At the rear of a tailstock spindle, a flexible brake disc must be clamped in place and a lip seal needs something to run on. One part does both. Distances run rearward from the disc's rear face.

- Clamping: on the disc up to 84 mm diameter, with ten M8 × 20 cap screws on a 70 mm circle; 11 mm of each screw must enter the spindle, which starts 2.8 mm ahead of the datum.
- Centring: two opposed dowels of 8.01 mm on the same circle, standing 6 mm out.
- Outside the clamp, the disc's rim moves 0.2 mm rearward at each braking.
- Seal: for a 100 mm shaft, lip at 8 mm. It arrives from the rear, already mounted in a cover with a 101 mm bore that ends at 12 mm.
- Hose passage: at least 50 mm.
- Room: up to 35 mm rearward.
- Coolant reaches the rear end. Yearly number: 300.

C45 suits this part because only the seal track needs to be hard. It is turned from tube, and the 100 mm track is induction hardened and ground true to the dowel holes. Those are 8.04 mm, a close sliding fit on the dowels.

A 6 mm floor takes the screws and leaves just over 11 mm of thread in the spindle. The 86 mm recess behind it encloses the heads, which end 4 mm inside the 18 mm length.

The front face touches the disc only up to 84 mm. From there it slopes back 1 mm towards the track, so the disc can bend without touching it.

The last 5 mm of the track tapers by 5.5 mm on the diameter. This opens the seal lip as the cover slides on. The bore is 56 mm.

The part in CadQuery (millimetres):

```python
"""Hub. Two dowels centre its seal track on the spindle."""

import math

import cadquery as cq

THROUGH_HOLE = 56
BREAK = 0.5
CLEARANCE = {5: 5.5, 8: 9, 12: 13.5}
DOWEL_SLIP = 0.04
REAR_SEAL = (100, 120, 8)
REAR_RAMP = (5.5, 5)
HUB_T, HUB_FLOOR, HUB_RECESS_D, HUB_FACE_D, HUB_RELIEF = 18, 6, 86, 84, 1
HUB_HOLES = 12
HUB_PCD = 70
DOWEL_ANGLES = (0, 180)
DOWEL_D = 8
HUB_SCREW_ANGLES = [angle for angle in range(0, 360, 360 // HUB_HOLES) if angle not in DOWEL_ANGLES]


def hub_places(angles):
    return [
        (HUB_PCD / 2 * math.cos(math.radians(angle)), HUB_PCD / 2 * math.sin(math.radians(angle)))
        for angle in angles
    ]


track_d = REAR_SEAL[0]
drop, length = REAR_RAMP

hub = (
    cq.Workplane("XZ")
    .polyline([
        (THROUGH_HOLE / 2, 0),
        (HUB_FACE_D / 2, 0),
        (track_d / 2, HUB_RELIEF),
        (track_d / 2, HUB_T - length),
        ((track_d - drop) / 2, HUB_T),
        (HUB_RECESS_D / 2 + BREAK, HUB_T),
        (HUB_RECESS_D / 2, HUB_T - BREAK),
        (HUB_RECESS_D / 2, HUB_FLOOR),
        (THROUGH_HOLE / 2 + BREAK, HUB_FLOOR),
        (THROUGH_HOLE / 2, HUB_FLOOR - BREAK),
    ])
    .close()
    .revolve(360, (0, 0), (0, 1))
    .copyWorkplane(cq.Workplane("XY", origin=(0, 0, HUB_T)))
    .pushPoints(hub_places(HUB_SCREW_ANGLES))
    .hole(CLEARANCE[8])
    .pushPoints(hub_places(DOWEL_ANGLES))
    .hole(DOWEL_D + DOWEL_SLIP)
)

result = hub
```
